This panel closes the left flank of a robot's torso, between a white chest and back. Sizes are from the robot's middle plane, the floor and the shoulder's axis. Chest and back end 196 mm out. Their common outline is a 130 mm radius about a level axis 1,168 up, straight below the shoulder's, running down at 10 degrees in front and 3 behind to a base cover at 470. The shoulder's axis is 1,198 up. A 60 mm hub turns there, and the arm's root sweeps past 240 mm out. A hex key must reach the hub's set screw from below, 232 mm out. Four bonded bosses with 30 mm feet carry the panel: at 1,112 up, 35 ahead and 45 behind; at 600 up, 125 ahead and 65 behind. Hands push with 30 N. 200 a year.

A shell 830 mm tall at 200 a year suits vacuum forming: 3 mm ABS over one tool, routed and painted. The outer face lies 229 mm out at the barrel's axis and leans in by 0.9 degrees downward.

The edge is rounded at 70 mm. That pulls the rim in by about 11 mm at the barrel, so the outline starts at 140.5 mm radius and meets the white shells' 130 at the seam. At the foot, where the face lies further in, it is 19 mm, so the outline flares by 0.7 degrees more than the white shells in front and behind. The rim stops 0.5 mm short of them, and the foot 2 mm above the base cover.

At the shoulder a drafted boss, 118 mm across, rises to 238 mm and leaves 2 mm to the moving arm. Its 64 mm hole clears the hub by 2 mm all round. A 5 mm hole in the boss's underside lets the key in, so the arm comes off with the panel in place.

Four routed seats, 0.6 mm deep and 30.4 across, place the bosses without a gluing jig.

The part in FreeCAD (millimetres):

```python
"""Left side."""

import math
import FreeCAD as App
import Part
from FreeCAD import Vector


def sin(a):
    return math.sin(math.radians(a))


def cos(a):
    return math.cos(math.radians(a))


def tan(a):
    return math.tan(math.radians(a))


PAST = 12  # a forming tool runs on so far past the trimmed rim
SEAM = 0.5  # gap between two covers
SEAT_DEPTH, SEAT_PLAY = 0.6, 0.2  # routed seats place the bosses in their shells
WAIST_Z = 470
TORSO_W, TORSO_R, TORSO_Y, TORSO_Z = 392, 130, 65, 1168  # the barrel top and its axis
FRONT_LEAN = 10
BACK_LEAN = 3
SIDE_X, SIDE_TAPER, SIDE_EDGE_R, SIDE_FOOT_R, SIDE_DRAFT, SIDE_WALL = 229, 0.9, 70, 14, 3, 3
SIDE_GROWTH, SIDE_FLARE = 10.5, 0.7  # the outline before its edge is rounded, so that the rim meets the white shells
SHOULDER_Z, BOSS_X, BOSS_D, BOSS_DRAFT, BOSS_EDGE_R, BOSS_HOLE = 1198, 238, 118, 15, 6, 64
KEY_HOLE = 5  # under the boss, for the key that frees the arm's hub
TUBE = 25
FRAME_X = 165
FRAME_SIDE = FRAME_X + TUBE / 2
STUB_FOOT_D = 30
SIDE_STRIP_Z, LOW_STUBS_Y, HIGH_STUB_Z, HIGH_STUBS_Y = 600, (-60, 130), 1112, (30, 110)
ARM_BEARING = (15, 35, 11)
ARM_SEAT = 4
ARM_SPACER = 18
ARM_SEAT_END = ARM_SEAT + 2 * ARM_BEARING[2] + ARM_SPACER
HUB_SCREW = 10.5
KEY_AT = Vector(FRAME_SIDE + ARM_SEAT_END + HUB_SCREW, 0, SHOULDER_Z - TORSO_Z - BOSS_D / 2)  # on the side panel
OUT = Vector(1, 0, 0)


def beyond(point, normal):
    """A large block on the side of a plane that its normal points to."""
    size = 2000
    block = Part.makeBox(size, size, size, Vector(-size / 2, -size / 2, 0))
    block.Placement = App.Placement(point, App.Rotation(Vector(0, 0, 1), normal))
    return block


def side_body(inset):
    """The left side panel, with the boss that the arm moves past. x counts from the robot's middle plane, y (to the back) and z (up) from the barrel's axis, 1168 above the floor."""
    r, foot = TORSO_R + SIDE_GROWTH - inset, WAIST_Z + 2 + inset - TORSO_Z
    ahead, behind, low = FRONT_LEAN + SIDE_FLARE, BACK_LEAN + SIDE_FLARE, foot - PAST
    x = SIDE_X - 2 * SIDE_EDGE_R
    front = Vector(x, -r * cos(ahead), r * sin(ahead))
    back = Vector(x, r * cos(behind), r * sin(behind))
    low_back = Vector(x, back.y + (back.z - low) * tan(behind), low)
    low_front = Vector(x, front.y - (front.z - low) * tan(ahead), low)
    outline = Part.Wire([
        Part.Arc(front, Vector(x, 0, r), back).toShape(),
        Part.LineSegment(back, low_back).toShape(),
        Part.LineSegment(low_back, low_front).toShape(),
        Part.LineSegment(low_front, front).toShape(),
    ])
    body = Part.Face(outline).extrude(OUT * (3 * SIDE_EDGE_R))
    body = body.cut(beyond(Vector(SIDE_X - inset, 0, 0), Vector(cos(SIDE_TAPER), 0, -sin(SIDE_TAPER))))
    body = body.cut(beyond(Vector(TORSO_W / 2, 0, foot), Vector(sin(SIDE_DRAFT), 0, -cos(SIDE_DRAFT))))

    # round the outer face's edge, except along the foot
    outer = max(body.Faces, key=lambda f: f.CenterOfMass.x)
    edges = sorted(outer.Edges, key=lambda e: e.CenterOfMass.z)[1:]
    body = body.makeFillet(SIDE_EDGE_R - inset, edges)

    # round the foot's edge, except on the inner side
    bottom = min(body.Faces, key=lambda f: f.CenterOfMass.z)
    edges = sorted(bottom.Edges, key=lambda e: e.CenterOfMass.x)[1:]
    body = body.makeFillet(SIDE_FOOT_R - inset, edges)

    top = BOSS_D / 2 - inset * tan(45 - BOSS_DRAFT / 2)
    boss = Part.makeCone(top + 30 * tan(BOSS_DRAFT), top, 30, Vector(BOSS_X - inset - 30, 0, SHOULDER_Z - TORSO_Z), OUT)
    boss_end = max(boss.Faces, key=lambda f: f.CenterOfMass.x)
    boss = boss.makeFillet(BOSS_EDGE_R - inset, boss_end.Edges)
    return body.fuse(boss).removeSplitter()


def side_seat(z):
    """How far out the floor of a boss's seat lies in a side panel."""
    return SIDE_X - SIDE_WALL + (z - TORSO_Z) * tan(SIDE_TAPER) + SEAT_DEPTH


SIDE_SEATS = [Vector(side_seat(z), y - TORSO_Y, z - TORSO_Z) for z, ys in ((HIGH_STUB_Z, HIGH_STUBS_Y), (SIDE_STRIP_Z, LOW_STUBS_Y)) for y in ys]


def make_left_side():
    panel = side_body(0).cut(beyond(Vector(TORSO_W / 2 + SEAM, 0, 0), -OUT))
    panel = panel.cut(side_body(SIDE_WALL))
    panel = panel.cut(Part.makeCylinder(BOSS_HOLE / 2, 20, Vector(BOSS_X - 10, 0, SHOULDER_Z - TORSO_Z), OUT))
    panel = panel.cut(Part.makeCylinder(KEY_HOLE / 2, 16, KEY_AT - Vector(0, 0, 8)))
    for q in SIDE_SEATS:
        panel = panel.cut(Part.makeCylinder(STUB_FOOT_D / 2 + SEAT_PLAY, SIDE_WALL, q - OUT * SIDE_WALL, OUT))
    return panel


result = make_left_side()
Part.show(result)
```
